This plate closes the underside of a robot arm's cast base and carries a clamp for the cable harness. 300 a year. Origin on the base's vertical axis, X forward.

- Opening to cover: 144 mm diameter round the origin, joined to a box 116 mm wide that runs back to X = −203.
- The plate lies in a recess 5 mm above the floor, between four foot pads whose inner corners are at (±65, ±65). Nothing may touch the floor.
- The base has M3 threads, 6 mm deep, at (−209, ±56), (−135, ±57), (−30, ±73) and (56, ±56). The pair at X = −135 is in bosses of 10 mm diameter that stand into the opening.
- The base's back face is at X = −217.
- The clamp stands on the upper side, held by two M4 screws at (6, ±24) that are put in from below.
- Load: the harness's twist and weight only. Dusty workshop, occasional damp floor.

The plate carries almost nothing, so a flat laser-cut blank of mild steel will do, zinc plated against the damp floor.

The M4 screws set the thickness. Their heads must sink flush, and a countersink of 8.96 mm over a 4.5 mm hole is 2.2 mm deep. Sheet of 3.04 mm leaves 0.8 mm of straight hole under it. In the 5 mm recess the plate then hangs 1.96 mm clear of the floor.

The outline follows the opening: a round end of 85 mm radius, and a tail that stops at X = −216, just inside the back face. The front screws lie 79 mm from the axis, which leaves about 6 mm of plate outside their centres. All ten holes are countersunk from the same side, so they are drilled in one set-up after cutting.

Between the round end and the tail, hollows of 21 mm radius about (−74, ±83) pass the inner corners of the rear foot pads, at (−65, ±65), with a gap of 0.9 mm. At 20 mm radius those corners would reach 0.07 mm into the outline, and the plate would not drop into its recess. At their deepest the hollows come to Y = ±62, which still covers the edge of the opening, at ±58, by 4 mm.

The model, in build123d:

```python
"""Bottom plate, drawn upside down: Z points to the floor, and the face at z = 0 lies against the base."""

import math
from typing import NamedTuple
from build123d import *

CLEAR = {3: 3.4, 4: 4.5, 5: 5.5}
COUNTERSINK = {3: 6.72, 4: 8.96, 5: 11.2}
DRILL_POINT = 140
BOX_BACK = -217
BOTTOM_PLAN = [(0, 0, 85), (-74, 83, -21), (BOX_BACK + 5, 59, 4), (BOX_BACK + 5, -59, 4), (-74, -83, -21)]  # the hollows clear the rear foot pads
BOTTOM_SCREWS = [(x, side * y) for x, y in ((-209, 56), (-135, 57), (-30, 73), (56, 56)) for side in (1, -1)]
BOTTOM_THICK, BOTTOM_CLAMP = 3.04, (6, 0)
CLAMP_PITCH = 48
NEAR = Plane.XY


def polar(radius, angle, centre=(0, 0)):
    return centre[0] + radius * math.cos(math.radians(angle)), centre[1] + radius * math.sin(math.radians(angle))


def moved(place, points):
    """Points or circles of a sketch, carried to another place in their plane."""
    return [(*tuple((place * Pos(x, y)).position)[:2], *rest) for x, y, *rest in points]


def arcs(circles, inset=0):
    """The arcs of an outline as (centre, radius, first angle, last angle); tangents join each to the next."""
    normals = [math.degrees(math.atan2(b[1] - a[1], b[0] - a[0]) - math.acos(round((a[2] - b[2]) / math.dist(a[:2], b[:2]), 12))) for a, b in zip(circles, circles[1:] + circles[:1])]
    found = []
    for (x, y, r), first, last in zip(circles, normals[-1:] + normals, normals):
        sweep = (last - first) % 360 if r > 0 else -((first - last) % 360)
        radius = max(r - inset, 0.5) if r > 0 else r - inset
        shift = (r - inset - radius) / math.cos(math.radians(sweep / 2))
        found.append((polar(shift, first + sweep / 2, (x, y)), radius, first, first + sweep))
    return found


def outline(circles, inset=0, z=0):
    with BuildSketch(Plane.XY.offset(z)) as sketch:
        if len(circles) == 1:
            with Locations(circles[0][:2]):
                Circle(circles[0][2] - inset)
        else:
            spans = [[polar(r, angle, centre) for angle in (first, (first + last) / 2, last)] for centre, r, first, last in arcs(circles, inset)]
            with BuildLine():
                for span, following in zip(spans, spans[1:] + spans[:1]):
                    ThreePointArc(*span)
                    if math.dist(span[-1], following[0]) > 1e-6:
                        Line(span[-1], following[0])
            make_face()
    return sketch.sketch.face()


def chamfered(profile):
    """A profile of (r, z) corners; a third number chamfers that corner."""
    points = []
    for before, (r, z, *size), after in zip(profile[-1:] + profile, profile, profile[1:] + profile[:1]):
        for other in (before, after) if size else ():
            share = size[0] / math.dist((r, z), other[:2])
            points.append((r + (other[0] - r) * share, z + (other[1] - z) * share))
        points += [] if size else [(r, z)]
    return points


def turned(profile):
    with BuildPart() as part:
        with BuildSketch(Plane.XZ):
            Polygon(*chamfered(profile), align=None)
        revolve(axis=Axis.Z)
    return part.part


def point_of(d):
    return d / 2 / math.tan(math.radians(DRILL_POINT / 2))


class Drilled(NamedTuple):
    """A plain hole; counterbore is (diameter, depth), countersink a diameter."""
    name: str
    d: float
    top: float
    depth: float
    at: list
    counterbore: tuple = ()
    countersink: float = 0
    reamed: bool = False

    def solids(self):
        r, mouth = self.d / 2, [(self.d / 2, 0.1)]
        if self.counterbore:
            mouth = [(r, -self.counterbore[1]), (self.counterbore[0] / 2, -self.counterbore[1]), (self.counterbore[0] / 2, 0.1)]
        if self.countersink:
            mouth = [(r, r - self.countersink / 2), (self.countersink / 2 + 0.1, 0.1)]
        tool = turned([(0, -self.depth - point_of(self.d)), (r, -self.depth), *mouth, (0, 0.1)])
        return [Pos(x, y, self.top) * tool for x, y, *_ in self.at]


def machine(work):
    """Cuts the features of each set-up, (name, plane, features), from the part being built."""
    for _, plane, features in work:
        for feature in features:
            add([plane.location * solid for solid in feature.solids()], mode=Mode.SUBTRACT)


def clamp_holes(place):
    return moved(place, [(0, -CLAMP_PITCH / 2), (0, CLAMP_PITCH / 2)])


BOTTOM_HOLES = [Drilled("screws", CLEAR[3], BOTTOM_THICK, BOTTOM_THICK + 0.5, BOTTOM_SCREWS, countersink=COUNTERSINK[3]),
                Drilled("cable clamp", CLEAR[4], BOTTOM_THICK, BOTTOM_THICK + 0.5, clamp_holes(Pos(*BOTTOM_CLAMP)), countersink=COUNTERSINK[4])]
blank = outline(BOTTOM_PLAN)
thick = BOTTOM_THICK
holes = BOTTOM_HOLES

with BuildPart() as piece:
    extrude(blank, thick, dir=(0, 0, 1))
    machine([("holes", NEAR, holes)])

result = piece.part
```
